Inside a hinge post, this part hangs on the 5.95 mm hinge sleeve and passes the last 7° of a chamber lid's closing to a safety switch, whose spring returns it; 200 a year. From the pivot with the lid shut, the arm's underside lies 7.5 mm up and is met 10 mm in front through an adjustable contact, the switch's upright lever has its front face 2.95 mm in front and its tip 22 mm below, a stop screw ends 5 mm behind and 22 mm below, guides 5.8 mm apart begin 18 mm below, and the post's front wall, 7.5 mm in front, is open from about the pivot's height upward. With the lid open and the part tipped 7° forward, a bar's edge comes to 2 mm in front and 13.3 mm below, and the tail of the arm that carries it reaches 15 mm below; with the glass removed, the part rests on the stop screw and carries the lid, 7 N at 96 mm from the pivot, and at worst 40 N more at 165 mm.

Switch lever, stop and arm all lie in one plane, so a flat bell crank serves. I mill it from free-cutting stainless bar, 5 mm wide to run between the guides, with a 6 mm bore that hangs freely on the sleeve.

Its nose reaches out through the post's front and holds an M3 set screw 10 mm before the pivot. The finger works the lever 22 mm below, so 1.2 mm at the nose becomes 2.6 mm at the lever's tip. A separate heel stops 0.5 mm short of the stop screw, so with the glass out the lid's weight goes into that screw and not into the switch.

The back is cut in to clear the open lid's bar, which leaves a neck about 4.4 mm deep with a 2 mm fillet. Under the lid's weight the heel takes 7 N × 96 / 22 = 31 N, and the neck 31 N × 8.5 mm / 16 mm³ = 16 MPa. With 40 N on the rim it sees about 175 MPa, and more at the fillet, which is close to yield. It suits a lid that is lowered, not dropped.

CAD program (OpenSCAD, mm):

```openscad
/*
Interlock striker. Bell crank that hangs free on the hinge sleeve; x points to the rear, y up.

In the lid's last 7 degrees the arm bears on the set screw in its nose, and its finger works the switch, whose spring returns it.
With the glass lifted out, its heel lands on the stop screw and carries the lid while the switch still has travel in hand.
Setting: hold the lever solid on the switch, run the stop screw up to the heel and three quarters of a turn further;
then set the nose's screw so that a 0.5 feeler passes at the heel when the lid lies on its gasket.
*/

$fn = 96;
eps = 0.01;

STRIKER_W = 5;
STRIKER_HUB = 10;
STRIKER_BORE = 6;
STRIKER_R = 2;
HUB_ARC = [-25, 70];
STRIKER_NOSE = [[-4, 6.5], [-13, 6.5], [-13, 2], [-7.3, 2]];  // corners in front of and above the pivot
FINGER_DROP = 25.5;
FINGER_FRONT = -4.4;
HEEL_FRONT = 1.5;
HEEL_BACK = 4.5;
HEEL_DROP = 24.5;
STRUT_DROP = [15.5, 19];
NECK_BACK = -2.5;  // the arm's tail swings in above the strut and stops short of the neck
STRIKER_REACH = 10;
LEVER_PIN = [-2.8, -5];
LEVER_T = 0.3;

back = LEVER_PIN[0] - LEVER_T / 2;
over = STRUT_DROP[0];
under = STRUT_DROP[1];
finger = [[FINGER_FRONT, -FINGER_DROP], [back, -FINGER_DROP]];
arch = [[back, -under], [HEEL_FRONT, -under]];
heel = [[HEEL_FRONT, -HEEL_DROP], [HEEL_BACK, -HEEL_DROP], [HEEL_BACK, -over]];
neck = [NECK_BACK, -over];
hub = [for (angle = [HUB_ARC[0] : 2.5 : HUB_ARC[1]]) STRIKER_HUB / 2 * [cos(angle), sin(angle)]];

module outline() {
    // rounds the inner corners only
    offset(r = -STRIKER_R)
        offset(delta = STRIKER_R)
            polygon(concat(STRIKER_NOSE, finger, arch, heel, [neck], hub));
}

module striker() {
    difference() {
        linear_extrude(height = STRIKER_W, center = true)
            outline();
        cylinder(d = STRIKER_BORE, h = STRIKER_W + 2 * eps, center = true);
        // set screw, up through the nose
        translate([-STRIKER_REACH, 0, 0])
            rotate([-90, 0, 0])
                cylinder(r = 1.5, h = STRIKER_NOSE[0][1] + eps);
    }
}

striker();
```
